- Holds a small servo in a robot's wrist fork and lets its toothed belt be tightened.
- Datum: the motor's nominal axis and the fork's flat side face. The driven axis is 165 mm away, parallel.
- The motor hangs in a pocket in that face, 76 mm along the belt and 96 mm across it. On the side away from the driven axis, a groove in the face widens the pocket by 4 mm. Its flange is level with the face.
- Motor: 60 mm square, pilot 50 mm, four M4 screws on a 70 mm circle, entered from the motor's side through its 6 mm flange.
- The fork has four M5 threads, 48 mm either side along the belt and 26 mm across.
- Belt adjustment: 2 mm each way.
- The pulley begins 13 mm above the face.
- Peak belt pull: about 70 N.
- 120 a year.

Once the motor is in its pocket, its screws are hard to reach. So the plate carries the threads, motor and plate are joined on the bench, and the pair is lowered in.

The belt pulls only 70 N, so thickness follows from the threads and the room. In 5 mm of S235 an M4 × 10 screw gets 4 mm of thread after the motor's flange. Plate and M5 heads together stand 10 mm high, under the pulley's 13.

The plate is laser-cut, 116 × 70 mm, and bridges the pocket. In mid-travel it has 20 mm of bearing at the end toward the driven axis, and 16 mm at the other, where the groove is. Four slots along the belt let it slide 4 mm in all. The centre hole is 50.5 mm, so the motor's pilot drops in easily. With 0.25 mm of play all round it places the motor only roughly, which is enough, since the belt is tensioned by sliding the plate.

CAD program (build123d, mm):

```python
"""Motor plate. Slides in its slots to tension the J5 belt."""

import math
from typing import NamedTuple
from build123d import *

UP = (0, 0, 1)
DOWN = (0, 0, -1)
HANGING = (Align.CENTER, Align.CENTER, Align.MAX)
PITCH = {4: 0.7, 5: 0.8, 6: 1, 8: 1.25, 10: 1.5, 12: 1.75, 14: 1.5, 16: 2, 20: 2.5, 25: 1.5, 36: 1.5}
TAP_DRILL = {4: 3.3, 5: 4.2, 6: 5, 8: 6.8, 10: 8.5, 12: 10.2, 14: 12.5, 16: 14, 20: 17.5, 25: 23.5, 36: 34.5}
CLEARANCE = {4: 4.5, 5: 5.5, 6: 6.6, 8: 9, 10: 11, 12: 13.5, 16: 17.5, 20: 22}
DRILL_POINT = 0.5 / math.tan(math.radians(59))  # length of a drill's point, in diameters
RUN_OUT = 2  # pitches drilled below a blind thread
LEAD_IN = 0.5  # chamfer on seats and spigots


class Holes(NamedTuple):
    """Like holes: "plain", "tapped" or "reamed", with their mouths at points on a face that looks toward out; sink is a counterbore (d, depth)."""
    kind: str
    d: float
    out: tuple
    points: list
    depth: float
    blind: bool = False
    sink: tuple = (0, 0)

    @property
    def drill_d(self):
        return {"plain": self.d, "reamed": self.d - 0.2, "tapped": TAP_DRILL.get(self.d)}[self.kind]

    @property
    def run_out(self):
        return RUN_OUT * PITCH[self.d] if self.kind == "tapped" else LEAD_IN


class Servo(NamedTuple):
    frame: float
    length: float
    flange_t: float
    pilot: float
    circle: float
    screw: int
    shaft_d: float
    shaft_l: float


def grid(xs, ys, zs):
    return [(x, y, z) for x in xs for y in ys for z in zs]


def pair(half, middle=0):
    return (middle - half, middle + half)


def facing(at, out, x_dir=None):
    return Location(Plane(at, x_dir=x_dir, z_dir=out))


def bolt_circle(place, d, count, z=0):
    """Points on a circle about the z axis of place; the first lies half a step from its x axis."""
    return [tuple((place * Rot(0, 0, 360 * (k + 0.5) / count) * Pos(d / 2, 0, z)).position) for k in range(count)]


def way(place, direction=UP):
    """A direction of place, as seen from outside it."""
    return tuple(round(v, 9) + 0.0 for v in (place * Pos(*direction)).position - place.position)


WRIST_MOTOR = Servo(60, 110, 6, 50, 70, 4, 14, 30)
BELT_TAKE_UP = 4
FORK_Z = 70
J5_MOTOR_X = -165
MOTOR_PLATE = (116, 70, 5)


def motor_taps(motor, place, depth):
    return Holes("tapped", motor.screw, way(place, DOWN), bolt_circle(place, motor.circle, 4), depth)


FORK_PLATE_HOLES = Holes("tapped", 5, UP, grid(pair(48, J5_MOTOR_X), pair(26), [FORK_Z]), 11, blind=True)
MOTOR_PLATE_HOLES = motor_taps(WRIST_MOTOR, Pos(), MOTOR_PLATE[2])


def drill(*groups):
    """Cuts groups of holes in the part that is being built."""
    for holes in groups:
        with Locations(*[facing(point, holes.out) for point in holes.points]):
            if holes.sink[0]:
                Cylinder(holes.sink[0] / 2, holes.sink[1], align=HANGING, mode=Mode.SUBTRACT)
            Cylinder(holes.d / 2, holes.depth, align=HANGING, mode=Mode.SUBTRACT)
            if holes.blind:
                d, floor = holes.drill_d, holes.depth + holes.run_out
                add(turned([(0, 0), (d / 2, 0), (d / 2, -floor), (0, -floor - DRILL_POINT * d)]), mode=Mode.SUBTRACT)


def outline(points, plane=Plane.XY):
    """A sketch through corners (u, v) or (u, v, radius)."""
    turn = sum(a[0] * b[1] - b[0] * a[1] for a, b in zip(points, [*points[1:], points[0]]))
    with BuildSketch(plane) as sketch:
        Polygon(*[p[:2] for p in points[::1 if turn > 0 else -1]], align=None)
        for u, v, radius in (p for p in points if len(p) == 3):
            fillet(sketch.vertices().sort_by_distance((u, v, 0))[0], radius)
    return sketch.sketch


def turned(points):
    """A solid of revolution about z through corners (r, z) or (r, z, radius)."""
    with BuildPart() as part:
        revolve(outline(points, Plane.XZ).faces(), Axis.Z)
    return part.part


with BuildPart() as part:
    with BuildSketch():
        RectangleRounded(*MOTOR_PLATE[:2], 5)
        Circle(WRIST_MOTOR.pilot / 2 + 0.25, mode=Mode.SUBTRACT)
        with Locations(*[(x - J5_MOTOR_X, y) for x, y, _ in FORK_PLATE_HOLES.points]):
            SlotCenterToCenter(BELT_TAKE_UP, CLEARANCE[5], mode=Mode.SUBTRACT)
    extrude(amount=MOTOR_PLATE[2])
    drill(MOTOR_PLATE_HOLES)

result = part.part
```
